On a robot's camera head, this part joins the two ends of the tilt shaft and carries a lamp case above them. From the middle of the tilt axis, a hub of 50 mm diameter ends 90.5 mm out on each side, with four M5 threads on a 36 mm circle at 45 degrees; a camera pod is bolted on outside by the same screws, and leads leave the hollow shaft on the axis. The fixed housing between the hubs is 150 mm wide and reaches 77 mm from the axis at its rounded corners, and the head tilts from 45 degrees down to 90 up. The 4 kg lamp case is held by eight M4 screws from above, at 22 and 65 mm to each side and 25 mm before and behind the axis. Outdoors; 50 a year.

The housing's corners decide the height. They pass under the bridge as the head tilts, so its underside is 79 mm from the axis, 2 mm clear of them.

Two arms and a bridge make a U, folded from one blank of 4 mm 5052. The thickness comes from the lamp case's screws: 4 mm holds nearly six turns of an M4 thread, so the bridge needs no nuts in that 2 mm gap. The inner bend radius is 5 mm.

The arms stand 90.5 mm from the middle inside, flat against the hubs, and are clamped between hub and pod by the pods' own screws through 5.5 mm holes. A 16 mm hole on the axis lets the leads out. Bridge and arms are 84 mm wide, and the arms taper from 12 mm below the axis. The part is painted white.

The model, in build123d:

```python
"""Yoke."""

import math
from build123d import *

SIDES = (1, -1)  # left, right
LEFT = (1, 0, 0)
UP = (0, 0, 1)
CLEAR = {3: 3.4, 4: 4.5, 5: 5.5, 6: 6.6, 8: 9, 10: 11, 12: 12.3}  # clearance holes
SEAM = 0.05  # each plate stands back this far from a welded corner


def sin(a):
    return math.sin(math.radians(a))


def cos(a):
    return math.cos(math.radians(a))


def tan(a):
    return math.tan(math.radians(a))


def opposite(points):
    return [(-p[0], *p[1:]) for p in points]


def across(*half):
    """A symmetric outline from its left half."""
    return [*half, *opposite(half[::-1])]


def grid(w, h, x=0, y=0):
    return [(x + a * w / 2, y + b * h / 2) for a in SIDES for b in SIDES]


def ring(d, count, start=0):
    return [(d / 2 * cos(start + 360 * k / count), d / 2 * sin(start + 360 * k / count)) for k in range(count)]


def facing(origin, out, x=None):
    """A plane at origin that looks along out; unless given, its x is level."""
    out = Vector(out).normalized()
    level = Vector(UP).cross(out)
    return Plane(origin, x or (level if level.length > 1e-6 else LEFT), out)


def normal_of(points):
    p = [Vector(q) for q in points]
    return sum(((a - p[0]).cross(b - p[0]) for a, b in zip(p, p[1:])), Vector()).normalized()


def holes(plane, points, d, depth, mode=Mode.SUBTRACT):
    """Round holes from the plane inward."""
    with BuildSketch(plane) as s:
        with Locations(*points):
            Circle(d / 2)
    extrude(s.sketch, amount=-depth, mode=mode)


def prism(plane, outline, height, r=0, mode=Mode.ADD):
    """An outline with round corners, extruded from the plane."""
    with BuildSketch(plane) as s:
        Polygon(*(outline if normal_of(outline).Z > 0 else outline[::-1]), align=None)
        if r:
            fillet(s.vertices(), r)
    extrude(s.sketch, amount=height, dir=plane.z_dir, mode=mode)


def sides_of(points):
    return list(zip(points, [*points[1:], points[0]]))


def stand_back(a, b, n, t, neighbours):
    """How far the square-cut edge a-b stands back so that it just meets the plates that it is welded to."""
    along, mid, back = (b - a).normalized(), (a + b) / 2, 0
    inward = n.cross(along)
    for other in neighbours:
        m = normal_of(other)
        if max(abs(m.dot(p - other[0])) for p in (a, b)) > 0.01:
            continue
        for way in (m.cross(along), -m.cross(along)):
            probe = mid + way * 0.5
            winding = sum(math.atan2(m.dot((p - probe).cross(q - probe)), (p - probe).dot(q - probe)) for p, q in sides_of(other))
            if abs(winding) > 3 and way.dot(inward) < 0.9999:
                angle = math.acos(max(way.dot(inward), -1))
                corner = any((mid - p).cross((q - p).normalized()).length < 0.01 for p, q in sides_of(other))
                reach = t / math.tan(angle / 2 if corner else angle) if way.dot(n) < -1e-6 else 0
                back = max(back, max(reach, 0) + SEAM)
    return back


def fold(facets, out, t, welded_to=(), r=None):
    """A folded blank. facets are outlines on its outer face, the first looking along out; each further one is bent from an earlier one at their common edge."""
    r = r or t
    faces, bends, backs = [], [], {}
    for k, facet in enumerate(facets):
        p = [Vector(q) for q in facet]
        if k == 0:
            faces.append(p if normal_of(p).dot(Vector(out)) > 0 else p[::-1])
            continue
        j, i, p, m = next((j, i, q, m) for j, f in enumerate(faces) for i, (a, b) in enumerate(sides_of(f)) for q in (p, p[::-1])
                          for m, (c, d) in enumerate(sides_of(q)) if (a - d).length + (b - c).length < 0.01)
        faces.append(p)
        (a, b), n0, n1 = sides_of(faces[j])[i], normal_of(faces[j]), normal_of(p)
        angle, convex = n0.get_angle(n1), n0.cross(n1).dot(b - a) > 0
        backs[j, i] = backs[k, m] = (r + t * convex) * tan(angle / 2)
        bends.append((j, i, k, m, angle, convex))
    neighbours, ends = [*faces, *([Vector(q) for q in f] for f in welded_to)], {}
    for k, face in enumerate(faces):
        n, lines, outline = normal_of(face), [], []
        for i, (a, b) in enumerate(sides_of(face)):
            back = backs[k, i] if (k, i) in backs else stand_back(a, b, n, t, neighbours)
            lines.append((a, (b - a).normalized(), back))
        for i, (corner, v, back) in enumerate(lines):
            _, u, last = lines[i - 1]
            p, q, turn = corner + n.cross(u) * last, corner + n.cross(v) * back, n.dot(u.cross(v))
            meet = [p + u * (n.dot((q - p).cross(v)) / turn)] if abs(turn) > min(max(abs(back - last) / 6, 0.001), 0.3) or u.dot(v) < 0 else [p, q][:1 + ((p - q).length > 0.01)]
            ends[k, (i - 1) % len(face), 1], ends[k, i, 0] = meet[0], meet[-1]
            outline += meet
        plane = facing(face[0], n)
        prism(plane, [tuple(plane.to_local_coords(p))[:2] for p in outline], -t)
    for j, i, k, m, angle, convex in bends:
        n, a = normal_of(faces[j]), ends[j, i, 0]
        along = (ends[j, i, 1] - a).normalized()
        start, end = max(0, along.dot(ends[k, m, 1] - a)), min(along.dot(p - a) for p in (ends[j, i, 1], ends[k, m, 0]))
        radial = n if convex else -n
        axis = Plane(a + along * (start if convex else end) - radial * (r + t * convex), radial, along if convex else -along)
        with BuildSketch(axis) as s:
            with BuildLine():
                inside, outside = (CenterArc((0, 0), radius, 0, angle) for radius in (r, r + t))
                Line(inside @ 0, outside @ 0)
                Line(inside @ 1, outside @ 1)
            make_face()
        extrude(s.sketch, amount=end - start, dir=axis.z_dir)


HOUSING_X = 75
TILT_HUB_X = HOUSING_X + 1.5
TILT_HUB_L = 14
HUB_SCREWS = ring(36, 4, 45)
YOKE_T, YOKE_W, YOKE_H = 4, 84, 83
YOKE_X = TILT_HUB_X + TILT_HUB_L + YOKE_T
BRIDGE_SCREWS = grid(130, 50) + grid(44, 50)

bridge = across((YOKE_X, -YOKE_W / 2, YOKE_H), (YOKE_X, YOKE_W / 2, YOKE_H))
arm = bridge[:2] + [(YOKE_X, y, z) for y, z in ((YOKE_W / 2, -12), (22, -32), (-22, -32), (-YOKE_W / 2, -12))]
with BuildPart() as p:
    fold([bridge, arm, opposite(arm)], UP, YOKE_T, r=5)
    holes(Plane.YZ.offset(YOKE_X), HUB_SCREWS, CLEAR[5], 2 * YOKE_X)
    holes(Plane.YZ.offset(YOKE_X), [(0, 0)], 16, 2 * YOKE_X)
    holes(Plane.XY.offset(YOKE_H), BRIDGE_SCREWS, 4, YOKE_T)

result = p.part
```
